Your part couples a mower's cutting disc to its motor shaft. Heights are above the blades' lower face.

The shaft is 9.98 mm in diameter, with a 3 mm cross hole at 15.5. The disc is 3.04 mm thick, lies with its lower face at 1.2, and has a bore of 45 mm and three 4.5 mm holes on a circle of 56 mm. It is taken off from below. Under the shaft's end a skid turns freely on its own bearings. Its hub is 37 mm in diameter and reaches up to 9; a shim on its inner ring needs a stop at 10.

Above, the motor's nose has a bore of 25 mm and ends at 17.5, with a seal housing at 21 inside it. Some heads carry a guard plate whose underside is at 14.46. It has the nose's bore of 25 mm, and an open slot 8 mm wide through which a pin can reach the shaft's cross hole. Torque peaks at 0.45 Nm, in both directions, at 3,000 rpm. Wet grass; 750 a year.

The hub must fit between a skid below and a guard above, so it is a shallow cup with a boss on top. All working faces are round about one axis, which suits turning. I use 6061-T6, light and anodised against wet grass.

The cup is 39 mm wide and ends at 10. This leaves 1 mm round and above the skid's hub, and its floor stops the shim. The floor is 3 mm thick, so the top lies at 13, 1.5 mm below the guard.

The disc centres on a rim of 44.8 mm. Three M4 threads outside that rim are 8.8 mm long, and the flange of 68 mm leaves 6 mm beyond their centres.

The boss is 22 mm wide, 1.5 mm clear of the nose, and ends at 19.5. Its 10.02 mm bore slips on the shaft. A 3 mm hole takes a cross pin, which can't unscrew when the spindle reverses.

CAD program (CadQuery, mm):

```python
"""Disc hub."""

import cadquery as cq

T3 = 3.04
BEARINGS = {"688": (8, 16, 5), "6000": (10, 26, 8), "6802": (15, 24, 5), "6805": (25, 37, 7), "6900": (10, 22, 6)}
BLADES = 3
CUTTER_Z = 1.2
HUB_PILOT = 45
HUB_PCD = 56
HUB_PIN_Z = 15.5
SKID_Z = -6
CAN_Z = (21, 68)

HUB_Z = CUTTER_Z + T3
SKID_BEARINGS, SHIM = [SKID_Z + 3.5 + k * BEARINGS["6900"][2] for k in (0, 1)], 0.5
HUB_FLOOR = SKID_BEARINGS[1] + BEARINGS["6900"][2] + SHIM
HUB_WEB = HUB_FLOOR + 3
SKID_HUB_D = 37


def hub_profile():
    pilot, r, top, recess = HUB_PILOT / 2 - 0.1, HUB_PCD / 2 + 6, CAN_Z[0] - 1.5, SKID_HUB_D / 2 + 1
    return [(recess, CUTTER_Z), (pilot - 0.4, CUTTER_Z), (pilot, CUTTER_Z + 0.4), (pilot, HUB_Z), (r - 0.3, HUB_Z), (r, HUB_Z + 0.3), (r, HUB_WEB - 0.5), (r - 0.5, HUB_WEB), (11, HUB_WEB), (11, top - 0.5), (10.5, top),
            (5.4, top), (5.01, top - 0.4), (5.01, HUB_FLOOR), (recess, HUB_FLOOR)]


hub = cq.Workplane("XZ").polyline(hub_profile()).close().revolve(360, (0, 0), (0, 1))
blade_holes = cq.Workplane("XY").polarArray(HUB_PCD / 2, 60, 360, BLADES).circle(4 / 2).extrude(HUB_WEB + 1)
pin_hole = cq.Workplane("XZ").center(0, HUB_PIN_Z).circle(3 / 2).extrude(HUB_PCD / 2, both=True)

result = hub.cut(blade_holes).cut(pin_hole)
```
